- Needed: the axle for the thumb-turned worm in the head of an adjustable wrench, 50,000 a year.
- Distances run inward from the frame's edge, along one 5.5 mm hole.
  - 0 to 13.5 mm: outer wall.
  - 13.5 to 30.5 mm: open window, holding the worm (5.5 mm bore) and a spring 5.8 mm inside.
  - 30.5 to 38 mm: blind hole.
- The worm turns freely on it. The worm's end face takes the thrust on the window's wall, so mainly a sideways 6.7 kN reaches the axle, at proof load.
- It goes in last, from the edge, must not stand out of the frame, and must stay in through 1.5 m drops.
- Rain and mud reach it.

With access from one side only, the pin should hold itself. Its outer 11.5 mm carries a straight knurl of 5.6 to 5.7 mm, which jams in the harder 5.5 mm hole and needs no thread or clip. Set 1 mm below the edge, the knurl ends 1 mm short of the window and cannot touch the worm.

The rest is 5.4 mm, so the worm has 0.1 mm of clearance. A length of 36 mm leaves 6.5 mm in the blind hole and 1 mm spare at its end. A 0.6 mm chamfer leads the tip through worm and spring.

If two sections share the sideways load equally, it gives 6.7 kN / (2 × 22.9 mm²) = 146 MPa in shear. Bending depends on how the worm spreads the load, and is left to the proof test.

The shape has no undercut, so it is cold headed in 23MnB4 with the knurl rolled, then hardened to 38 HRC and zinc plated.

CAD program (CadQuery, mm):

```python
"""Worm pin."""

import cadquery as cq

PIN_D = 5.4
PIN_L = 36
PIN_CHAMFER = 0.6
KNURL_D, KNURL_L = 5.6, 11.5  # the pin's outer end, pressed in to just below the frame's edge


def pin_profile():
    r, knurl = PIN_D / 2, KNURL_D / 2
    return [(0, 0), (knurl - 0.3, 0), (knurl, 0.3), (knurl, KNURL_L), (r, KNURL_L + PIN_CHAMFER),
            (r, PIN_L - PIN_CHAMFER), (r - PIN_CHAMFER, PIN_L), (0, PIN_L)]


# The straight knurl is drawn plain
result = cq.Workplane("XZ").polyline(pin_profile()).close().revolve(360, (0, 0), (0, 1))
```
